Two sets of wires meet above the drive of a robot's wrist joint. One comes up the joint axis and twists with the joint; the other goes down and out through the side, past a brake part that spins at 3,030 rpm. Hold both with cable ties, and keep the second set off the brake.

Datum: joint axis, and the top of a mounting plate at z 0; x points to the side outlet.
- Tie points: at x 0 and x 32.5, both at z 20.6. Each takes two ties 2.5 mm wide, one for each strand (2.4 and 1.8 mm thick), on either side of y 0.
- Brake part: radius 26.8, z −13 to −11.8.
- Plate: 3 mm thick, open from x 28 outward, 15 wide; M2 threads at x 27.75, y ±10.
- Circuit board: z 8 to 9.6, ends at x 24.7.
- Case wall: 34.6 from the axis at z −18, widening to 35.4 at the tie points.

The wires pull with a few newtons. 9,000 a year.

Foot, shield and two tie points in one piece call for injection moulding, and glass-filled PA6 is stiff enough to hold the ties over the board on one thin arm.

A blade 14 mm wide and 2 mm thick goes down through the plate's opening to z −18, well below the brake part. Its inner face is at x 28.5, 1.7 mm outside the spinning tip, and the wires run behind it. Above the board an arm 3 mm thick reaches in to the axis. Near each end an eye of 1.6 × 5.6 mm leaves a 2 mm bar, centred on the tie point, with room for two ties one above the other. The strands lie on either side of the arm.

The mould parts at y 0 and opens sideways. The eyes lie in that direction, and the screw slots in the foot are open at its ends, so no slides are needed. Blade and foot have 0.6° of draft.

The part in build123d (millimetres):

```python
"""Small wire guide. Here z 0 lies on the side outlet's axis, 17.5 mm below the plate's top."""

from build123d import *

CLEARANCE = {2: 2.2, 2.5: 2.7, 3: 3.4, 4: 4.5, 6: 6.6}
PILOT_PLAY = 0.04
SLIP_PLAY = 0.02
WEB = 3
PLATE, BOARD, BOARD_LIFT = 3, 1.6, 8
STAR = 1.2
BRAKE_WASHER = 0.6
LINING = 0.4
BRAKE_SHIM = 0.6
CLUTCH_FITTED = 3.5
HEAD_SIZE = (12, 17, 2.5)
MAGNET_GAP = 0.3
GUIDE_BLADE, GUIDE_FOOT, GUIDE_SCREWS, GUIDE_WEB, GUIDE_LIFT = 14, (5.5, 24, 2), 20, 3, 11  # wire guide
TIE_EYE = (1.6, 5.6)
TIE_BAR = 2


class Module:
    """One size of joint. Its origin is where its own axis (z, toward the cap) crosses the axis of its side port (x)."""

    def __init__(self, **sizes):
        vars(self).update(sizes)
        self.rim_r = self.radius - 0.5
        self.land = self.rim + self.washer  # thickness of the output flange under the screw heads
        self.mouth = self.rim + self.gap - self.out
        self.race_top = self.gear_seat - self.brim
        self.race_end = self.race_top - self.race
        self.spline_top = self.race_end - 1
        self.spline_end = self.spline_top - self.spline
        self.web = self.gear_seat + 1 + WEB
        self.front_bearing = self.spline_end - 0.5 - self.bearing[2]
        self.rear_bearing = self.web - 1.5 - self.bearing[2]
        self.hub_end = self.front_bearing - self.bearing[2]
        self.stator_top = self.plate - 15.5
        self.stator_seat = self.stator_top - self.stack
        self.rotor_top = self.stator_top + 0.4
        self.clutch_spring = self.rotor_top + BRAKE_SHIM
        self.star = self.clutch_spring + CLUTCH_FITTED + BRAKE_WASHER + LINING
        self.shaft_end = self.plate - 3.5
        self.disc_bore = self.shaft_bore + 2
        self.o_ring = self.front_bearing + self.bearing[2] / 2
        self.seat_r, self.plate_seat_r = (self.bearing[1] + SLIP_PLAY) / 2, (self.axle_bearing[1] + PILOT_PLAY) / 2
        self.shaft_d = self.bearing[0] - 1
        self.plate_top = self.plate + PLATE
        self.magnet_ring = self.plate_top + HEAD_SIZE[2] + MAGNET_GAP
        self.board = self.plate_top + BOARD_LIFT
        self.hub_screw = self.plate_top + 1.5
        self.linings = (self.star - LINING, self.star + STAR)
        self.brake_washers = (self.linings[0] - BRAKE_WASHER, self.linings[1] + LINING)
        self.clip_seat = self.brake_washers[1] + BRAKE_WASHER
        self.clip_groove = (self.clip_seat - 0.1, self.clip_seat + self.circlip)
        self.flats_start = self.brake_washers[0] - 0.5
        self.guide_r = self.pin_r + self.guide_wall
        self.ties, self.tie_r = self.board + BOARD + GUIDE_LIFT, self.guide_r + 2
        self.port_angles = [(k + 0.5) * 360 / self.ribs for k in range(self.ribs)]
        self.screw_angles = [a for k, a in enumerate(self.port_angles) if k % (self.ribs // 2)]  # all but two opposite holes of the joint's bolt ring; a guide screw takes the first
        self.gear_angles = [(k + 0.5) * 360 / self.gear_screws for k in range(self.gear_screws)]
        self.spline_angles = [(k + 0.5) * 360 / self.flange_screws for k in range(self.flange_screws)]


SMALL = Module(
    name="Small", radius=38.5, out=47.3, port=47.35, rim=2.5, gap=4.8, seam=27.3, slant=20, blend=(1.4, 2, 14),
    crown=((38.7, 32, 20), (37.5, 46, 6.5), (37, 52, 1.5), (35, 55.7, 0), (29, 56.2, 0), (20, 57, 0), (5, 57, 0)),
    post_r=31, posts={60: 30, 180: 30, 300: 30}, cap_ribs=(180,), cap_pads=((152, 18, 35, 0.7),), m=3, bolt_r=32, ribs=10,
    pilot_r=28, pilot=2, twist=12, washer=0.5, hexagon=(5.5, 2), joint_screw=10, thread=7.4, port_dowels=(),  # twist-lock interface
    gear_size=14, gear_r=35, gear_seat=-19.5, brim=2.4, race=14.1, spline=6, spline_r=25, spline_bolt_r=22, cup_r=17.9,
    post_cores=(58, 302), gear_boss=9.7, gear_screws=8, gear_screw=22, flange_screws=8, flange_screw=16, bearing=(17, 26, 5), axle_bearing=(12, 21, 5), shaft_bore=13, axle_bore=9,
    stator_r=25, stack=10, rotor_r=13.5, circlip=1, groove=15.2, flats=14.5, wave=0.3, preload=55, guide_wall=2,
    clutch_r=12, clutch_force=50, spoke=(5.6, 2.6, 30, 8), spoke_window=(), pin_r=28.5, pin_angle=135, pin_d=4, pin_head_d=8.8, pin_shank=10,
    plate=14.5, plate_r=34.6, disc_r=17, ring_r=14.5, hub_r=11.5, motor_head=220, joint_head=92, motor_leads=270, wire_r=31.8, window=(15, 6.5),
    board_r=29, board_screw_r=25, board_screws=(35, 160, 322), pad=(270, 21, 11, 15), rated=11, peak=28, phase_leads=1, pole_wires=2, pole_awg=26,
    sockets={"J1": (-11.5, -5, 0), "J2": (18.5, -5.5, 180), "J3": (-14, 3, 90), "J4": (19.5, 6, 90), "J5": (0, -20, 0), "J6": (-17.5, -14.5, 130), "J7": (-1, 22.5, 0), "J8": (-10, 12, 45)})
j = SMALL

foot, eye, half = j.guide_r - GUIDE_FOOT[0], (TIE_BAR + TIE_EYE[0]) / 2, TIE_EYE[1] / 2 + TIE_BAR
with BuildPart() as piece:
    with BuildSketch(Plane.XZ), Locations((j.pin_r, j.stator_top + 0.5)):
        Rectangle(j.guide_wall, j.ties - half - j.stator_top, align=Align.MIN)
    extrude(amount=GUIDE_BLADE / 2, both=True, taper=0.6)
    with BuildSketch(Plane.XZ), Locations((foot, j.plate_top)):
        Rectangle(GUIDE_FOOT[0], GUIDE_FOOT[2], align=Align.MIN)
    extrude(amount=GUIDE_FOOT[1] / 2, both=True, taper=0.6)
    with BuildSketch(Plane.XZ):
        with Locations((j.tie_r / 2, j.ties)):
            RectangleRounded(j.tie_r + TIE_BAR, 2 * half, 1)
        with Locations((j.pin_r - 2, j.board)):
            Rectangle(j.guide_wall + 2, j.ties - j.board, align=Align.MIN)
        with Locations((eye, j.ties), (j.tie_r - eye, j.ties)):
            RectangleRounded(*TIE_EYE, 0.4, mode=Mode.SUBTRACT)
    extrude(amount=GUIDE_WEB / 2, both=True)
    with BuildSketch(Plane.XY.offset(j.plate)), Locations((foot + GUIDE_FOOT[0] / 2, 0)), GridLocations(0, GUIDE_SCREWS + 4, 1, 2):
        SlotCenterToCenter(4, CLEARANCE[2], rotation=90)
    extrude(amount=BOARD_LIFT, mode=Mode.SUBTRACT)

result = piece.part
```
